This seal lies between the machined underside of an iron crankcase and its cast sump, and keeps in splashed engine oil at about 100 °C with almost no pressure. Measured from the rear edge and the centre line, the joint is 395 mm long and ±144 wide, with corners of 8. Ten M8 screws pass it at 27, 112, 197, 282 and 367 mm, at ±135. The sump is open inside from 10 to 368 mm and ±115 across. The crankcase above it is open wider: to ±123 between 37.5 and 356.5 mm, and within ±68 of the centre line its face is only the first 8.5 and the last 9.5 mm of the joint. Two flush oil plugs of 16 mm in the crankcase, at (373, 100) and (375, 120), should be covered as far as the opening allows. 200 are needed a year.

Hot oil without pressure needs only a thin soft sheet that fills the tool marks of two milled faces. I take aramid jointing, 0.5 mm thick; so little thickness also leaves little to settle under the screws. At 200 a year a laser cuts it without a die.

The outside follows the joint, 395 x 288. The opening is 358 x 230 with corners of 14, level with the sump's inner wall, so that no loose edge hangs into the oil.

That leaves 29 mm of land along the sides, where the screws are, and 10 at the rear. The crankcase clamps 21 of the 29, and near the centre line 8.5 mm at the rear and 9.5 at the front; the rest is not clamped, but rests on the sump's flange. The front land is 27 wide and lies over most of both plugs, as a second barrier. The ten holes are 9 mm, free for M8, and keep 4.5 mm to the outer edge and 15.5 to the opening. The oil comes nearer on the upper face, where the crankcase ends at ±123: 7.5 mm from the middle holes, which is still more than the 4.5 outside.

The part in FreeCAD (millimetres):

```python
"""Sump gasket. Its rear edge lies at x = -69, the centre line at y = 0 and its underside at z = -90.5; z points up to the crankcase."""

import FreeCAD as App
import Part
from FreeCAD import Vector

CLEAR = {8: 9}
GASKET_T = 0.5
BLOCK_X0 = -70
BLOCK_X1 = 326
SUMP_Z = -90
BLOCK_X = (BLOCK_X0 + BLOCK_X1) / 2
RAIL_Y = 144
SUMP_TOP = SUMP_Z - GASKET_T
SUMP_SPOTS = [(BLOCK_X + 85 * k, y) for k in range(-2, 3) for y in (-135, 135)]


def rect(u0, u1, v0, v1, r):
    """A sheet of gasket thickness with rounded corners."""
    sheet = Part.makeBox(u1 - u0, v1 - v0, GASKET_T, Vector(u0, v0, SUMP_TOP))
    corners = [e for e in sheet.Edges if e.BoundBox.ZLength > GASKET_T / 2]
    return sheet.makeFillet(r, corners)


# Fibre jointing, from the sump's top face up to the crankcase
sump_flange = rect(BLOCK_X0 + 1, BLOCK_X1, -RAIL_Y, RAIL_Y, 8)
opening = rect(BLOCK_X0 + 11, 299, -115, 115, 14)
holes = [Part.makeCylinder(CLEAR[8] / 2, GASKET_T, Vector(x, y, SUMP_TOP)) for x, y in SUMP_SPOTS]

result = sump_flange.cut([opening] + holes)
Part.show(result)
```
